A robot vacuum finds its dock by infrared light. This part closes an opening in the rear of its shell, in front of a receiver. Radii are from the body's upright axis, heights from the floor.

- The shell's wall at height 69.5 mm has an outer radius of 158.1 mm and an inner radius of 156.05 mm. It leans inward by 0.7° toward the top.
- The opening is 10 mm wide and 5.6 mm high, with 1 mm corners. Its sides run 9° askew to the radial direction, because the tool's slide travels straight to the rear.
- On the side away from the robot's centre line, a charging contact's tab lies folded behind the wall, at the window's height. Its end is 7.4 mm from the window's middle.
- The receiver has a flat front, 10 x 8 mm, and is held by this part at a radius of 154.8 mm.
- Infrared must pass; the receiver should not be seen.
- The part goes in from inside and can't be pushed out or stand proud.
- 100,000 a year.

Light must pass and the eye must not, so I mould the window in dark polycarbonate that transmits infrared.

It has two steps. The front pane is 8.9 x 5.3 mm. That leaves 0.15 mm above and below, but 0.55 mm at each side: the opening's skewed walls shift by about 0.3 mm through the shell's thickness, and a closer pane would jam. Its face follows the shell's cone and lies 0.3 mm under the surface, so it catches on nothing.

Behind it a flange of 12.8 x 8.6 mm overlaps the opening by 1.5 mm above and below, and at the sides, because of the skew, by 1 mm next to the charging tab and 1.8 mm opposite. Its front has the curve of the shell's inner wall, which gives the glue an even gap and stops the window from coming out. The pane can slide 0.7 mm toward the charging tab, where a flange 14 mm wide would have only 0.4 mm of room. At 12.8 mm it has 1 mm, so it clears the tab by 0.3 mm even when the pane has slid all the way, and the window needn't be held aside while the glue sets. Both ends are equally short, so that one window fits left and right. The back is flat at radius 154.8 mm, for the receiver to be glued on, and it is also the mould's parting face. The gate sits on the flange's lower edge, out of sight and clear of the tab.

CAD program (CadQuery, mm):

```python
"""Rear window. A dark pane with a docking receiver behind it."""

import cadquery as cq

WALL = 2.0
BODY_R = 158.5
RIM = 24.8
REAR_EYE_Z = 69.5
REAR_EYE = (10, 5.6)

REAR_PANE = BODY_R - 3.7  # the flat back of a rear window


def wall(inset):
    return (
        cq.Workplane("XZ")
        .polyline([(0, RIM), (BODY_R + 0.1 - inset, RIM), (BODY_R - 0.5 - inset, 74.5), (0, 74.5)])
        .close()
        .revolve(360, (0, 0, 0), (0, 1, 0))
    )


def block(w, h, r):
    """A block with rounded corners, from the flat back outward."""
    return (
        cq.Workplane("XZ", origin=(0, REAR_PANE, REAR_EYE_Z))
        .rect(w, h)
        .extrude(REAR_PANE - BODY_R)
        .edges("|Y")
        .fillet(r)
    )


pane = block(REAR_EYE[0] - 1.1, REAR_EYE[1] - 0.3, 0.9).intersect(wall(0.3))
flange = block(REAR_EYE[0] + 2.8, REAR_EYE[1] + 3, 1).intersect(wall(WALL))  # clears the charging tab wherever the pane lies in the opening

result = pane.union(flange)
```
